Please design the pull handle of a 185 g plug-in fan module. One or two fingers draw the module out of its bay while the thumb holds a release tab at the side.

Take the outer face of the front plate as datum, with the module's axis as centre. The plate is 0.8 mm thick. It has two 2.9 mm holes, 16 mm above and below the axis, for M2.5 × 6 screws driven from inside. Vents surround the holes, so the feet may cover no more than 3 mm radius.

The tab lies 15 mm to the right. When pushed too hard, its stop comes in at axis height, about 15 to 20 mm off the plate, and the handle must block it. Nothing may reach more than 25 mm off the plate.

The pull is 60 N, straight out. The handle is touched often, in dry indoor air. 60,000 a year.

Two screws 32 mm apart and a stop to catch on the axis suggest an upright U. It is bent from 4 mm C10C rod, which covers little of the vents, and powder coated black.

The crossbar's centre is 17 mm off the plate and its outer side 19 mm, so it lies in the way of the tab's stop. Inside, the U leaves 28 × 15 mm for the fingers.

Taken as a simple beam, the crossbar sees 60 × 32 / 4 = 480 N·mm, which on a 4 mm rod is 76 MPa. That is well within the steel's strength.

The bends have a 5 mm centre-line radius. This leaves 12 mm of straight leg at each end for a core hole 8 mm deep, tapped M2.5 for 6.5 mm. The screws reach 5.2 mm in, so they clamp before they run out of thread. The threads are masked during coating.

The part in OpenSCAD (millimetres):

```openscad
/*
Handle.

The plate's outer face lies at x = -15.5 (CAP_FRONT), not at 0, and the handle stands out from it toward -x.
The module's axis is the x axis; z points up.
*/

$fn = 96;

CAP_FRONT = -15.5;
ROD_D = 4;
HANDLE_Z = 16;
HANDLE_X = -32.5;
HANDLE_R = 5;
HANDLE_THREAD = 2.5;
HANDLE_TAP = 6.5;
HANDLE_CORE = 2.05;
HANDLE_DRILL = 8;

eps = 0.01;

// One leg and its bend, on the +z side
module leg() {
    translate([HANDLE_X + HANDLE_R - eps, 0, HANDLE_Z])
        rotate([0, 90, 0])
            cylinder(d = ROD_D, h = CAP_FRONT - HANDLE_X - HANDLE_R + eps);

    translate([HANDLE_X + HANDLE_R, 0, HANDLE_Z - HANDLE_R])
        rotate([90, 0, 0])
            rotate([0, 0, 90])
                rotate_extrude(angle = 90)
                    translate([HANDLE_R, 0])
                        circle(d = ROD_D);
}

module rod() {
    leg();
    mirror([0, 0, 1]) leg();

    translate([HANDLE_X, 0, 0])
        cylinder(d = ROD_D, h = 2 * (HANDLE_Z - HANDLE_R + eps), center = true);
}

// Blind hole from the plate's outer face toward -x
module hole(d, depth) {
    translate([CAP_FRONT - depth, 0, 0])
        rotate([0, 90, 0])
            cylinder(d = d, h = depth + eps);
}

module handle() {
    ends = [HANDLE_Z, -HANDLE_Z];

    difference() {
        rod();
        for (z = ends)
            translate([0, 0, z]) {
                hole(HANDLE_THREAD, HANDLE_TAP);
                hole(HANDLE_CORE, HANDLE_DRILL);
            }
    }
}

handle();
```
